- Holds a soft silicone glove, 2 mm thick, to the back of a robot's hand, where no band can go round.
- Datum: wrist centre; x out of the back of the hand, y across it, z up the arm.
- The hand's frame offers two round pads, 10 mm across, at y ±19, z −66. Their faces lie at x 15.8 and have M3 threads. Between them the frame lies at x 12, and the glove spans the hollow.
- The glove has a 6 mm hole over each pad. Its outside is slightly domed: x 19 in the middle, x 18.15 at the pads.
- Load: the pull of the glove as the wrist bends 45°.
- It is touched by visitors, so no sharp ends.
- Both hands use it: 20 a year.

The glove must be squeezed evenly, though its surface is domed and the silicone gives way. A bar across the hand, 50 × 10 mm with round ends, holds it down from side to side, but only the pads press back. Between the pads its underside follows the dome, 0.3 mm deeper than the glove's free surface.

Over the pads that is too little: at the pegs the dome lies at x 17.85, 2.05 mm above the metal, and would only nip the 2 mm glove at one edge of each pad. So both ends of the bar, from y ±14 outward, have a flat land at x 17.3, which covers the whole pad. That leaves 1.5 mm and squeezes the silicone by a quarter.

Two 6 mm pegs go through the glove and stop on the metal pads. They set the squeeze and take the glove's pull. They are nylon, so the screws are turned with 0.3 N m only: about 500 N, or 26 MPa on a peg's 19 mm². The usual 1 N m would make that 87 MPa and crush them, as PA12 bears about 48. Each has a 3.4 mm hole for its M3 screw.

The bar's top is flat at x 20.8, so it is about 2 mm thick in the middle and 3.5 mm at the pegs. With a domed underside and pegs in one piece, at 20 a year, sintering from nylon powder is the direct way. PA12 is tough enough for such thin walls round the screws.

The model, in CadQuery:

```python
"""Glove clamp. From the wrist: a bar across the back of the hand."""

import math
import cadquery as cq

UPPER_ARM, FOREARM = 255, 212
CLEARANCE = {2: 2.4, 2.5: 2.9, 3: 3.4, 4: 4.5, 5: 5.5, 6: 6.6}  # ISO 273 medium
X, Y, Z = cq.Vector(1, 0, 0), cq.Vector(0, 1, 0), cq.Vector(0, 0, 1)


def polar(r, degrees):
    return r * math.cos(math.radians(degrees)), r * math.sin(math.radians(degrees))


GAITER = 2
STRETCH = 0.7
DRAFT = 1.5
CLAMP = (10, 2)
CLAMP_PEG = 6
SQUEEZE = 0.3
ARM = [  # from the shoulder's centre, the arm straight
    (-553, -13, 16, -40, 40, 3.6, 0), (-530, -16, 18, -42, 42, 3.4, 0), (-500, -19, 24, -39, 39, 3, 0), (-467, -25, 28, -34, 34, 3, 0), (-435, -29, 31, -34, 34, 3, 0),
    (-390, -32, 33, -35, 35, 2.5, 0), (-350, -36, 37, -38, 38, 2.3, 0), (-300, -40, 44, -44, 44, 2.7, 0), (-255, -41, 47, -46, 47, 3, 0), (-210, -41, 44, -45, 47, 2.6, 0),
    (-160, -41, 41, -45, 47, 2.2, 0), (-115, -41, 41, -45, 48, 2.2, 0), (-76, -42, 42, -47, 50, 2.3, 0), (-54, -58, 43, -51, 61, 2.5, 0), (-30, -90, 44, -56, 65, 3, 0),
    (0, -112, 45, -59, 68, 3.5, 0), (22, -122, 41, -56, 66, 3.2, 0), (42, -128, 27, -48, 57, 2.6, 0), (56, -130, 5, -38, 46, 2.2, 0), (66, -130, -20, -27, 32, 2.1, 0), (74, -130, -48, -16, 20, 2, 0)]


def row_at(rows, z):
    """The row at a height, on curves that pass through the given rows and never overshoot them."""
    k = min(max(sum(r[0] <= z for r in rows) - 1, 0), len(rows) - 2)

    def slope(i, c):
        rates = [(b[c] - a[c]) / (b[0] - a[0]) for a, b in zip(rows[max(i - 1, 0):i + 1], rows[max(i - 1, 0) + 1:i + 2])]
        return 2 * rates[0] * rates[-1] / (rates[0] + rates[-1]) if rates[0] * rates[-1] > 0 else 0

    h = rows[k + 1][0] - rows[k][0]
    t = (z - rows[k][0]) / h
    return [(1 + 2 * t) * (1 - t) ** 2 * rows[k][c] + t * (1 - t) ** 2 * h * slope(k, c) + t * t * (3 - 2 * t) * rows[k + 1][c] + t * t * (t - 1) * h * slope(k + 1, c) for c in range(1, 7)]


def on_row(row, angle):
    """A point of a section; the angle runs from the front (0) over the outer side (90). Both halves lean in from the widest line by the draft."""
    x0, x1, y0, y1, n, mid = row
    c, s = polar(1, angle)
    r = (abs(s) ** n + abs(c) ** n) ** (-1 / n)
    y = (mid - y0 if c > 0 else y1 - mid) * r * c
    return (x0 + x1) / 2 + ((x1 - x0) / 2 - math.tan(math.radians(DRAFT)) * abs(y)) * r * s, mid - y


def skin_points(rows, z, angles, out=0):
    """Points of the skin at one height, moved out by a thickness."""
    here, below, above, found = row_at(rows, z), row_at(rows, z - 2), row_at(rows, z + 2), []
    for a in angles:
        run = cq.Vector(*on_row(here, a + 0.5)) - cq.Vector(*on_row(here, a - 0.5))
        flat = cq.Vector(run.y, -run.x, 0).normalized()
        rise = (cq.Vector(*on_row(above, a)) - cq.Vector(*on_row(below, a))).dot(flat) / 4
        found.append(cq.Vector(*on_row(here, a), z) + flat * (out * math.hypot(1, rise)))
    return found


def half_section(rows, z, out, back):
    """The front or the back half of a section."""
    points = skin_points(rows, z, [-90 + 180 * back + 11.25 * k for k in range(17)], out)
    way = Y * (1 if back else -1)
    lean = X * (math.tan(math.radians(DRAFT)) * (-1 if back else 1))
    step = abs(points[1].y - points[0].y)
    return cq.Edge.makeSpline(points, tangents=[(way + lean) * step, (lean - way) * step], parameters=list(range(17)), scale=False)


def stations(rows, z0, z1):
    """Heights at even steps along the skin."""
    fine = [z0 + (z1 - z0) * k / 200 for k in range(201)]
    edges, run = [row_at(rows, z)[:4] for z in fine], [0]
    for a, b in zip(edges, edges[1:]):
        run.append(run[-1] + math.hypot((z1 - z0) / 200, max(abs(u - v) for u, v in zip(a, b))))
    count = max(round(run[-1] / 9), 4)
    spots = [(min(sum(r <= run[-1] * k / count for r in run), 200), run[-1] * k / count) for k in range(count + 1)]
    return [fine[i - 1] + (fine[i] - fine[i - 1]) * (s - run[i - 1]) / (run[i] - run[i - 1]) for i, s in spots]


def skin(rows, z0, z1, out=0):
    """The solid that the skin encloses between two heights."""
    return cq.Solid.makeLoft([cq.Wire.assembleEdges([half_section(rows, z, out, back) for back in (0, 1)]) for z in stations(rows, z0, z1)])


GLOVE_PADS, GLOVE_CLAMP_X = [(15.8, y, -66) for y in (-19, 19)], 20.8  # from the wrist: where the glove is clamped to the back of the hand
GLOVE_LAND_X = 17.3  # the bar's flat land over each pad; it leaves the glove 1.5
WRIST_Z = -UPPER_ARM - FOREARM
SKIN_OUT = GAITER - STRETCH

x, y, z = GLOVE_PADS[1]
bar = (
    cq.Workplane("YZ", origin=(GLOVE_LAND_X, 0, z))
    .slot2D(2 * (y + 1) + CLAMP[0], CLAMP[0])
    .extrude(GLOVE_CLAMP_X - GLOVE_LAND_X)
)

# it hollows the bar between the lands only
inner, high = y - CLAMP[0] / 2, 2 * CLAMP[0]
between = cq.Workplane("YZ", origin=(x, 0, z)).rect(2 * inner, 2 * high).extrude(GLOVE_CLAMP_X - x)
dome = (
    cq.Workplane(obj=skin(ARM, WRIST_Z + z - CLAMP[0], WRIST_Z + z + CLAMP[0], SKIN_OUT - SQUEEZE))
    .translate((0, 0, -WRIST_Z))
    .intersect(between)
)

pegs = (
    cq.Workplane("YZ", origin=(x, 0, z))
    .pushPoints([(-y, 0), (y, 0)])
    .circle(CLAMP_PEG / 2)
    .extrude(GLOVE_CLAMP_X - x)
)
holes = (
    cq.Workplane("YZ", origin=(x, 0, z))
    .pushPoints([(-y, 0), (y, 0)])
    .circle(CLEARANCE[3] / 2)
    .extrude(GLOVE_CLAMP_X - x)
)

result = bar.cut(dome).union(pegs).cut(holes)
```
